Background: a robotic mower runs on two driven rear wheels whose outer faces are in full view. This is the rigid wheel inside a soft tyre that is moulded onto it.

Requirements, with z = 0 at the tyre's inner face and z outward:

- Tyre: 32 wide, body radius 105, studs to 110. Leave 6 of rubber under the tread, and keep it from creeping off either way.
- Hub: hexagon 20 across flats from z 0 to 24, with a set screw at z 5 that must stay clear.
- Fastening: one M6 screw into the shaft's end at z 24, head 15 in diameter and 3.4 high, not to stand proud.
- Keep behind z = 0 free for the motor's carrier.
- Loads: 111 N on one wheel; 10 N m peak torque at up to 35 rpm.
- Sun, rain and wet grass.
- 20,000 a year, the same part on both sides.

A thin dish in moulded ASA is light, stands the sun and takes the paint of the visible face. One tool serves both sides.

The barrel has a radius of 99 mm, which leaves the 6 mm of rubber. The tyre wraps round its inner edge at z 3 and fills a 5 mm step at the outer face, so it is locked both ways.

The dish is 3 mm thick. Three hollow swept spokes and six ribs behind it, 1.9 mm thick at the dish, join barrel and centre.

A sleeve of 28 mm outside diameter holds the hexagon from z 10 to 24, clear of the set screw. At 10 N m each of the six flats presses over about half its width, 5.8 × 14 mm, with some 430 N. That is a mean of 5.3 MPa. The hexagon's draft leaves a gap of 0.17 mm at each flat at z 10 but only 0.02 mm at z 24, so the deep end bears first. If only half the length bears, the mean is 10.6 MPa. The pressure rises toward the corners and the deep end, so there it is at least twice that, 21 MPa or about half of ASA's yield strength. Load a moulded wheel to and fro at 10 N m to see whether the hexagon works loose.

The screw clamps a 4.5 mm floor against the hub. Its recess is 17 mm wide and 3.5 mm deep, so the head stays below the face.

The model, in FreeCAD:

```python
"""Wheel."""

import math
import FreeCAD as App
import Part
from FreeCAD import Vector

WALL = 3
TYRE_W = 32
RIM_R, RING_R, DISH_R, DISH_Z, BARREL_R = 94, 85, 75, 19, 99
BOSS_R, CAP_R, CAP_Z = 19.5, 8.5, 28.5
SPOKE = [(14, 195, 14), (27, 219, 14), (43, 235, 15), (63, 251, 16), (82, 266, 16), (94, 274, 15)]  # radius, angle, half width
HUB_AF = 20
HUB_L = 24
SLEEVE_END = 10

ORIGIN = Vector(0, 0, 0)
AXIS_Z = Vector(0, 0, 1)


def tan(degrees):
    return math.tan(math.radians(degrees))


def polar(r, degrees):
    return r * math.cos(math.radians(degrees)), r * math.sin(math.radians(degrees))


def side_view(points, y=0):
    """A face through (x, z) corners."""
    corners = [Vector(x, y, z) for x, z in points]
    return Part.Face(Part.makePolygon(corners + corners[:1]))


def top_view(points, z=0):
    """A closed wire through (x, y) corners."""
    corners = [Vector(x, y, z) for x, y in points]
    return Part.makePolygon(corners + corners[:1])


def turned(points, seam=0):
    """An (r, z) profile revolved about z, with its seam at an angle."""
    return side_view(points).revolve(ORIGIN, AXIS_Z, 360).rotated(ORIGIN, AXIS_Z, seam)


def peg(d, z0, z1, draft=0):
    """A round boss, pin or hole of diameter d at z0 that narrows by its draft toward z1."""
    return turned([(0, z0), (d / 2, z0), (d / 2 - abs(z1 - z0) * tan(draft), z1), (0, z1)])


def rib(length, width, z0, z1, draft=0.5):
    """A block of length and width at z0 that narrows by its draft toward z1."""
    less = abs(z1 - z0) * tan(draft)
    ends = [top_view([(a * (length / 2 - k), b * (width / 2 - k)) for a, b in ((-1, -1), (1, -1), (1, 1), (-1, 1))], z) for k, z in ((0, z0), (less, z1))]
    return Part.makeLoft(ends, True, True)


def spoke(inset):
    """A swept spoke that rises from the dish, or the hollow behind it."""
    knots = [float(k) for k in range(len(SPOKE))]
    curve = Part.BSplineCurve()
    curve.interpolate(Points=[Vector(*polar(r, a), 0) for r, a, _ in SPOKE], Parameters=knots)
    line = curve.toShape()
    wires = []
    for k, (r, a, half) in enumerate(SPOKE):
        at = Vector(*polar(r, a), 0)
        side = line.tangentAt(knots[k]).cross(AXIS_Z)
        top, crest = TYRE_W - 1 - inset, (half - 8 - k / 2) - inset / 2
        corners = [(-half - 2 + 1.2 * inset, DISH_Z - 1 - inset), (-crest - 4, top - 4), (-crest - 2, top), (0, top), (crest + 2, top), (crest + 4, top - 4), (half + 2 - 1.2 * inset, DISH_Z - 1 - inset)]
        points = [at + side * u + Vector(0, 0, z) for u, z in corners]
        arch = Part.BSplineCurve()
        arch.buildFromPolesMultsKnots(points, [3, 1, 1, 1, 1, 3], [0.0, 1.0, 2.0, 3.0, 4.0, 5.0], False, 2)
        wires.append(Part.Wire([arch.toShape(), Part.makeLine(points[-1], points[0])]))
    return Part.makeLoft(wires, True, False, False, 8)


def spokes(inset):
    """The three spokes, or the hollows behind them."""
    first = spoke(inset)
    return first.multiFuse([first.rotated(ORIGIN, AXIS_Z, angle) for angle in (120, 240)])


def wheel_face():
    """The wheel's outer profile, from the screw's recess to the inner edge of its barrel."""
    return [(0, CAP_Z), (CAP_R - 0.2, CAP_Z), (CAP_R, TYRE_W), (BOSS_R - 0.6, TYRE_W), (BOSS_R + 0.2, TYRE_W - 0.6), (BOSS_R + 4, DISH_Z), (DISH_R, DISH_Z), (RING_R - 1, TYRE_W - 4), (RING_R, TYRE_W), (RIM_R, TYRE_W), (RIM_R + 0.1, TYRE_W - 4), (BARREL_R, TYRE_W - 4), (BARREL_R + 0.4, WALL)]


def wheel_back():
    """The profile of the room behind the dish."""
    return [(0, CAP_Z - WALL), (CAP_R + 2.6, CAP_Z - WALL), (CAP_R + 2.8, TYRE_W - WALL), (BOSS_R - 2, TYRE_W - WALL), (BOSS_R + 2, DISH_Z - WALL), (DISH_R + 1.3, DISH_Z - WALL), (RING_R + 1.8, TYRE_W - 5.5), (RING_R + 2.5, TYRE_W - WALL), (RIM_R - 2.8, TYRE_W - WALL), (RIM_R - 2.6, TYRE_W - 7), (BARREL_R - 2.8, TYRE_W - 7), (BARREL_R - 2.4, WALL)]


def hexagon(flat_r, z):
    """A hexagon with its flats at flat_r and a corner on +x."""
    return top_view([polar(flat_r / math.cos(math.radians(30)), 60 * k) for k in range(6)], z)


wheel = turned([*wheel_face(), (0, WALL)], 24)  # seam under a spoke
limit = turned([(BOSS_R - 4, 0), (RING_R + 3, 0), (RING_R + 3, TYRE_W), (BOSS_R - 4, TYRE_W)])
wheel = wheel.fuse(spokes(0).common(limit))

limit = turned([(BOSS_R - 3, 0), (RING_R + 3.5, 0), (RING_R + 3, TYRE_W), (BOSS_R - 3, TYRE_W)])
hollow = spokes(WALL).common(limit)
hollow = hollow.fuse(turned([*wheel_back(), (0, WALL)], 5))  # seam in a rib
hollow = hollow.cut(peg(HUB_AF + 8, TYRE_W, SLEEVE_END, 0.6))  # sleeve on the hexagon hub, and its ribs
block = rib(BARREL_R - 8, 2.2, TYRE_W, SLEEVE_END + 1).translated(Vector(BARREL_R / 2 + 4, 0, 0))
for k in range(6):
    hollow = hollow.cut(block.rotated(ORIGIN, AXIS_Z, 5 + 60 * k))
wheel = wheel.cut(hollow)

flat_r = HUB_AF / 2 + 0.17
hub = Part.makeLoft([hexagon(flat_r, SLEEVE_END), hexagon(flat_r - (HUB_L - SLEEVE_END) * tan(0.6), HUB_L)], True, True)
wheel = wheel.cut(hub)
wheel = wheel.cut(peg(6.6, HUB_L, CAP_Z))

result = wheel.removeSplitter()
Part.show(result)
```
